Needed: 2,000 bellows a year for an air-driven pump, each holding acid at 5 to 100 °C inside and air at up to 0.3 MPa outside, and displacing at least 0.17 L in a 21 mm stroke, continuously at 60 cycles a minute. From the face of the centre head, 139 mm across, a hub of 88.08 mm stands 3 mm into the bellows and two valve cases reach 51 mm within an 82 mm circle; an air cylinder of 128 mm bore and 140 mm outside begins at 8 mm and presses towards the head with 6.4 kN. At mid-stroke the moving plate's face lies at 80.1 mm, in a pocket 102 mm wide and 5.1 mm deep, with a 5 mm ring of 93.6 mm bore to pull on, and travel to the stops is 13.5 mm each way.

Acid, heat and constant flexing point to PTFE. It is turned from solid, since it cannot be injection moulded.

Folds from 88 to 124 mm clear the valve cases by 3 mm and the cylinder by 2 mm. Their mean diameter of 106 mm gives 8,825 mm² × 21 mm = 0.185 L. Walls are 1.5 mm and gaps 1.7 mm. With nine folds, a stop closes each pitch by 13.5/9 = 1.5 mm, so neighbours stay 0.2 mm apart; with eight, only 0.01 mm would be left.

The collar fits over the hub and has a 1.2 mm bevel for a weld to the head, because a clamped PTFE joint would creep. A 127.8 mm spigot centres the cylinder.

The closed end is 10.3 mm thick. Its flange is 5.3 mm thick in the 5.1 mm pocket, so the ring squeezes it airtight by 0.2 mm. Flex life is still to be tested.

CAD program (CadQuery, mm):

```python
"""Bellows."""

import cadquery as cq

PLAY = 0.2
HEAD_D = 139
CYL_D = 140
CYL_BORE = 128
COLLAR_W, COLLAR_STEP, COLLAR_SPIGOT, SEAM = 8, 3.5, 2.5, 1.2  # seam: the bevel for the weld to the head
FOLD_D, FOLD_BORE, FOLDS, FOLD_WALL, FOLD_TIP, FOLD_GAP = 124, 88, 9, 1.5, 2.5, 1.7  # tip: the wall at crests and roots
FOLD_CORNER = 0.55  # at the bottom of the inner gaps
BACKING_T = 5
END_D = 102
END_T = 5.3
FOLD_PITCH, FOLD_R = 2 * (FOLD_GAP + FOLD_WALL), FOLD_GAP / 2 + FOLD_WALL
FOLD_START = COLLAR_W + COLLAR_SPIGOT
NECK_D = FOLD_BORE + 2 * FOLD_TIP
ROOTS = [FOLD_START + FOLD_GAP / 2 + k * FOLD_PITCH for k in range(FOLDS + 1)]
CRESTS = [z + FOLD_PITCH / 2 for z in ROOTS[:-1]]
ROOT_AT, CREST_AT = FOLD_BORE / 2 + FOLD_R, FOLD_D / 2 - FOLD_R  # centres of the folds' arcs
OUTER_GAP_AT, INNER_GAP_D = (NECK_D + FOLD_GAP) / 2, FOLD_D - 2 * FOLD_TIP
FLOOR = ROOTS[-1] + FOLD_GAP / 2
BELLOWS_L = FLOOR + BACKING_T + END_T

first, last = ROOTS[0], ROOTS[-1]
half_gap = FOLD_GAP / 2

# collar
profile = (
    cq.Workplane("XZ")
    .moveTo(FOLD_BORE / 2, 0)
    .lineTo(HEAD_D / 2 - SEAM, 0)
    .lineTo(HEAD_D / 2, SEAM)
    .lineTo(HEAD_D / 2, COLLAR_STEP)
    .lineTo(CYL_D / 2, COLLAR_STEP)
    .lineTo(CYL_D / 2, COLLAR_W)
    .lineTo((CYL_BORE - PLAY) / 2, COLLAR_W)
    .lineTo((CYL_BORE - PLAY) / 2, FOLD_START)
)

# outside of the folds, upwards
for root, crest in zip(ROOTS, CRESTS):
    profile = (
        profile.lineTo(OUTER_GAP_AT, root - half_gap)
        .threePointArc((NECK_D / 2, root), (OUTER_GAP_AT, root + half_gap))
        .lineTo(CREST_AT, crest - FOLD_R)
        .threePointArc((FOLD_D / 2, crest), (CREST_AT, crest + FOLD_R))
    )

# backing and end disc
profile = (
    profile.lineTo(OUTER_GAP_AT, last - half_gap)
    .tangentArcPoint((NECK_D / 2, last), relative=False)
    .lineTo(NECK_D / 2, BELLOWS_L - END_T)
    .lineTo((END_D - PLAY) / 2, BELLOWS_L - END_T)
    .lineTo((END_D - PLAY) / 2, BELLOWS_L)
    .lineTo(0, BELLOWS_L)
    .lineTo(0, FLOOR)
    .lineTo(FOLD_BORE / 2, FLOOR)
    .lineTo(FOLD_BORE / 2, last)
    .tangentArcPoint((ROOT_AT, last - FOLD_R), relative=False)
)

# inside of the folds, downwards
for root, crest in reversed(list(zip(ROOTS, CRESTS))):
    profile = (
        profile.lineTo(INNER_GAP_D / 2 - FOLD_CORNER, crest + half_gap)
        .tangentArcPoint((INNER_GAP_D / 2, crest + half_gap - FOLD_CORNER), relative=False)
        .lineTo(INNER_GAP_D / 2, crest - half_gap + FOLD_CORNER)
        .tangentArcPoint((INNER_GAP_D / 2 - FOLD_CORNER, crest - half_gap), relative=False)
        .lineTo(ROOT_AT, crest - half_gap)
    )
    if root > first:
        profile = profile.threePointArc((FOLD_BORE / 2, root), (ROOT_AT, root - FOLD_R))

result = (
    profile.tangentArcPoint((FOLD_BORE / 2, first), relative=False)
    .close()
    .revolve(360, (0, 0, 0), (0, 1, 0))
)
```
